- Outer plate of a small motor-and-gear module: it steadies the free ends of three gear pins.
- Datum: the third gear's pin; x to the worm, y up.
- 3 mm pins at (0, 0), (−9, 15.6) and (−25.3, 15.6). All run on 5 mm past the standoffs' ends.
- Standoffs: 4.2 mm across, M3 threads, at (−20, −6) and (6, 22).
- Thickness room: 2 mm from the standoffs' ends to a housing lug.
- A bearing block comes to x 5.2 between y 7 and 10.
- The third gear and two spacers run up against its inner face.
- Load: up to 108 N on the third pin at motor stall.
- Grease, closed case; 30,000 modules a year.

What matters here is the distance between pins, because it sets how the gears mesh. A compound die pierces all five holes and blanks the outline in one stroke, so the centres repeat from plate to plate.

The material is 1.5 mm galvanised DX51D. It leaves 0.5 mm to the housing lug, and the third pin bears on it with 108 / (3 × 1.5) = 24 MPa, which is low for steel. The zinc saves a separate coating.

Pin holes are 3.1 mm, so the plate slips over three pins at once. The two screw holes are 3.2 mm. The outline follows the holes and stops at x 4.2 beside the bearing block, 1 mm clear. Above the block it widens to take in the upper standoff.

The part in CadQuery (millimetres):

```python
"""Gear plate. The third gear's pin is at (-62.5, 7), not at the origin; the outer face lies on z = 0."""

import math
import cadquery as cq


def sin(a):
    return math.sin(math.radians(a))


def cos(a):
    return math.cos(math.radians(a))


def polar(r, a, centre=(0, 0)):
    return (centre[0] + r * cos(a), centre[1] + r * sin(a))


WORM_MODULE, WHEEL_TEETH, WORM_PITCH_D = 1.5, 42, 18
WORM_X, WORM_Z = -(WORM_MODULE * WHEEL_TEETH + WORM_PITCH_D) / 2, 7
PINION_TEETH, CLUSTER_TEETH, THIRD_TEETH, FINAL_TEETH = 13, 52, 59, 42
FINE = 0.5
COARSE = 0.8
THIRD_AT = polar(COARSE * (PINION_TEETH + FINAL_TEETH) / 2, 180, (WORM_X, WORM_Z))
SECOND_AT = polar(FINE * (PINION_TEETH + THIRD_TEETH) / 2, 120, THIRD_AT)
FIRST_AT = polar(FINE * (PINION_TEETH + CLUSTER_TEETH) / 2, 180, SECOND_AT)
GEAR_PINS = [FIRST_AT, SECOND_AT, THIRD_AT]
PIN_D = 3
FRAME_T = 1.5
STANDOFFS = [(-82.5, 1), (-56.5, 29)]
GEAR_PLATE = [(-58.3, 1.5, 4), (-58.3, 19, 4), (-51, 25, 4), (-51, 34.5, 5), (-94, 28, 5), (-88.5, -5, 5)]


def outline(corners, thickness):
    """A plate with corners (x, y, radius)."""
    body = cq.Workplane("XY").polyline([c[:2] for c in corners]).close().extrude(thickness)
    for x, y, r in corners:
        corner = cq.selectors.NearestToPointSelector((x, y, thickness / 2))
        body = body.edges("|Z").edges(corner).fillet(r)
    return body


plate = (
    outline(GEAR_PLATE, FRAME_T)
    .faces(">Z")
    .workplane(origin=(0, 0, 0))
    .pushPoints(GEAR_PINS)
    .hole(PIN_D + 0.1)
    .pushPoints(STANDOFFS)
    .hole(3.2)
)

result = plate
```
